Needed 2,000 times a year: a gearbox output shaft that also carries three planet wheels, gives 144 N m both ways and bears 3,142 N of belt pull 36.5 mm in front of the housing's face. From that face, its 20 mm end with a 6 x 25 mm key reaches 40.5 mm forward, an M28 x 1 nut begins 4.5 mm in front, and two bearings of 30 mm bore lie between 4.5 and 41 mm behind. The planets, 23.5 mm over the teeth and 18.4 mm wide with a 0.5 mm washer each side, turn on 12.01 mm pins 28 mm long, 18.75 mm off centre, inside a ring gear of 59.15 mm; a 16 mm sun with an 8 mm nose, which ends at 43.6 mm, enters from behind, followed by a carrier at 71.5 mm whose 20 mm boss reaches 5 mm forward.

Shaft and carrier are one 42CrMo4 forging, so no joint has to pass 144 N m. It is turned and milled, quenched and tempered, then ground.

Bending stress is highest at the shoulder 4.5 mm in front of the face: 3,142 N x 32 mm = 101 N m, or 128 MPa in the 20 mm end. A 2.5 mm fillet eases the notch there.

The carrier is 58 mm across, to clear the ring gear. Three windows, 28 mm wide and 19.6 mm long, let the planets in from the side and leave 0.2 mm of end play. Cheeks of 5.4 and 5 mm hold each pin at both ends, since each takes 144 / (3 x 0.01875) = 2,560 N. The pins' holes are 0.03 mm tight. They stop 1 mm short of the front cheek's face, clear of the bearing journal, and a 5 mm vent lets air out.

A 21.5 mm bore admits the sun and the boss, and an 8.3 mm pocket takes the nose loosely.

The model, in build123d:

```python
"""Output shaft."""

import math
from build123d import *

PRESS = 0.03
PITCH = {2: 0.4, 2.5: 0.45, 3: 0.5, 4: 0.7, 5: 0.8, 6: 1, 8: 1.25}
KEY_W = 6
KEY_L = 25
KEY_SHAFT_DEPTH = 3.5
BEARINGS = {"32006": (30, 55, 17), "6906": (30, 47, 9), "6004": (20, 42, 12), "6202": (15, 35, 11)}
MODULE = 0.5
RING_TEETH = 120
SUN2_TEETH = 30
PLANET2_TEETH = (RING_TEETH - SUN2_TEETH) // 2
ORBIT2 = MODULE * (SUN2_TEETH + PLANET2_TEETH) / 2
PLANET_ANGLES = (0, 120, 240)
NEEDLES2 = (12, 18, 12)
PIN_OVER = 0.01  # the planets' pins over their bearings' size, to take up the needles' play
PIN2_D = NEEDLES2[0] + PIN_OVER
PLANET2_W = 18.4
WASHER_T = 0.5
FLOAT = 0.1
OUT_D, OUT_TIP, OUT_SHOULDER, OUT_KEY_Z = 20, -40.5, -4.5, -25
OUT_FILLET, JOURNAL_FILLET = 2.5, 0.8  # at the shoulders that the belt bends
OUT_BORE, OUT_OD, OUT_W = BEARINGS["32006"]
CAGE_D, CAGE_BORE, CAGE_Z, CAGE_L, CAGE_WEB = 58, 21.5, 41, 30, 5.4
OUT_SEAT = 0.02
NUT_THREAD = 28
NUT_THREAD_L = 4.5
UNDERCUT_D, UNDERCUT_L = 26.5, 2  # behind that thread
WINDOW_Z, WINDOW_L, WINDOW_W, WINDOW_R = CAGE_Z + CAGE_WEB, PLANET2_W + 2 * WASHER_T + 2 * FLOAT, 28, 3.2
WINDOW_FLOOR = 5
OUT_PIN_Z = 42
OUT_PIN_VENT_D = 5
NOSE_D = 8
NOSE_L = 3
NOSE_PLAY = 0.3


def on_circle(diameter, angles):
    return [(diameter / 2 * math.cos(math.radians(a)), diameter / 2 * math.sin(math.radians(a))) for a in angles]


def contours(outside, bore=None):
    """Both contours with their chamfers worked out, as lists of (diameter, z)."""
    bore = bore or [(0, outside[0][1]), (0, outside[-1][1])]
    loop, done = [*outside, *bore[::-1]], []
    for k, (d, z, *size) in enumerate(loop):
        ends = [(d, z)]
        if size:
            ends = []
            for other in (loop[k - 1], loop[(k + 1) % len(loop)]):
                part = size[0] / math.hypot((other[0] - d) / 2, other[1] - z)
                ends.append((d + (other[0] - d) * part, z + (other[1] - z) * part))
        done.append(ends)
    return sum(done[: len(outside)], []), sum(done[len(outside) :], [])[::-1]


def half_section(outside, bore=None, blends=()):
    """blends: (diameter, z, radius) of the corners that are rounded."""
    outside, bore = contours(outside, bore)
    with BuildSketch(Plane.XZ) as section:
        Polygon(*[(d / 2, z) for d, z in outside + bore[::-1]], align=None)
        for d, z, radius in blends:
            fillet(section.vertices().sort_by_distance((d / 2, z))[0], radius)
    return section.sketch


def drill_depth(size, depth):
    return depth + 3 * PITCH[size]


def blind_hole(d, depth, tap=0, tap_depth=0):
    """A drilled hole from z = 0 down, with the drill's point."""
    thread = [(tap, 0), (tap, -tap_depth), (d, -tap_depth)] if tap else [(d, 0)]
    points = [(0, 0), *thread, (d, -depth), (0, -depth - 0.3 * d)]
    with BuildPart() as hole:
        with BuildSketch(Plane.XZ):
            Polygon(*[(a / 2, z) for a, z in points], align=None)
        revolve(axis=Axis.Z)
    return hole.part


def tapped_hole(size, depth):
    return blind_hole(size - PITCH[size], drill_depth(size, depth), size, depth)


def from_above(z, places):
    return Locations(*[Pos(x, y, z) for x, y in places])


def from_below(z, places):
    return Locations(*[Pos(x, y, z) * Rot(180, 0, 0) for x, y in places])


UP, DOWN = (Align.CENTER, Align.CENTER, Align.MIN), (Align.CENTER, Align.CENTER, Align.MAX)


def keyway_in_shaft(d, z, length):
    """The pocket of a key on the shaft's +x side."""
    with BuildPart() as pocket:
        with BuildSketch(Plane.YZ.offset(d / 2 - KEY_SHAFT_DEPTH)):
            with Locations((0, z)):
                SlotOverall(length, KEY_W, rotation=90)
        extrude(amount=KEY_W)
    return pocket.part


THREAD_END = OUT_SHOULDER + NUT_THREAD_L
OUT_OUTSIDE = [
    (OUT_D, OUT_TIP, 1),
    (OUT_D, OUT_SHOULDER),
    (NUT_THREAD, OUT_SHOULDER, 0.7),
    (NUT_THREAD, THREAD_END),
    (UNDERCUT_D, THREAD_END + (NUT_THREAD - UNDERCUT_D) / 2),
    (UNDERCUT_D, THREAD_END + UNDERCUT_L),
    (OUT_BORE + OUT_SEAT, THREAD_END + UNDERCUT_L, 0.4),
    (OUT_BORE + OUT_SEAT, CAGE_Z),
    (CAGE_D, CAGE_Z, 0.5),
    (CAGE_D, CAGE_Z + CAGE_L, 0.5),
]
OUT_BLENDS = [(*OUT_OUTSIDE[1], OUT_FILLET), (*OUT_OUTSIDE[4], 1), (*OUT_OUTSIDE[5], 0.6), (*OUT_OUTSIDE[7], JOURNAL_FILLET)]
OUT_POCKET = [
    (0, WINDOW_Z - NOSE_L),
    (NOSE_D + NOSE_PLAY, WINDOW_Z - NOSE_L),
    (NOSE_D + NOSE_PLAY, WINDOW_Z, 0.5),
    (CAGE_BORE, WINDOW_Z),
    (CAGE_BORE, CAGE_Z + CAGE_L, 0.5),
]
END_TAP_DEPTH = 14  # M6 in the shaft's front end

with BuildPart() as shaft:
    revolve(half_section(OUT_OUTSIDE, [(0, OUT_TIP), *OUT_POCKET], OUT_BLENDS), Axis.Z)
    for angle in PLANET_ANGLES:
        with BuildSketch(Plane(Rot(0, 0, angle) * Plane.YZ.location).offset(WINDOW_FLOOR)):
            with Locations((0, WINDOW_Z + WINDOW_L / 2)):
                RectangleRounded(WINDOW_W, WINDOW_L, WINDOW_R)
        extrude(amount=CAGE_D / 2, mode=Mode.SUBTRACT)
    with from_above(OUT_PIN_Z, on_circle(2 * ORBIT2, PLANET_ANGLES)):
        Cylinder((PIN2_D - PRESS) / 2, CAGE_L, align=UP, mode=Mode.SUBTRACT)
        Cylinder(OUT_PIN_VENT_D / 2, OUT_PIN_Z - CAGE_Z, align=DOWN, mode=Mode.SUBTRACT)
    add(keyway_in_shaft(OUT_D, OUT_KEY_Z, KEY_L), mode=Mode.SUBTRACT)
    with from_below(OUT_TIP, [(0, 0)]):
        add(tapped_hole(6, END_TAP_DEPTH), mode=Mode.SUBTRACT)

result = shaft.part
```
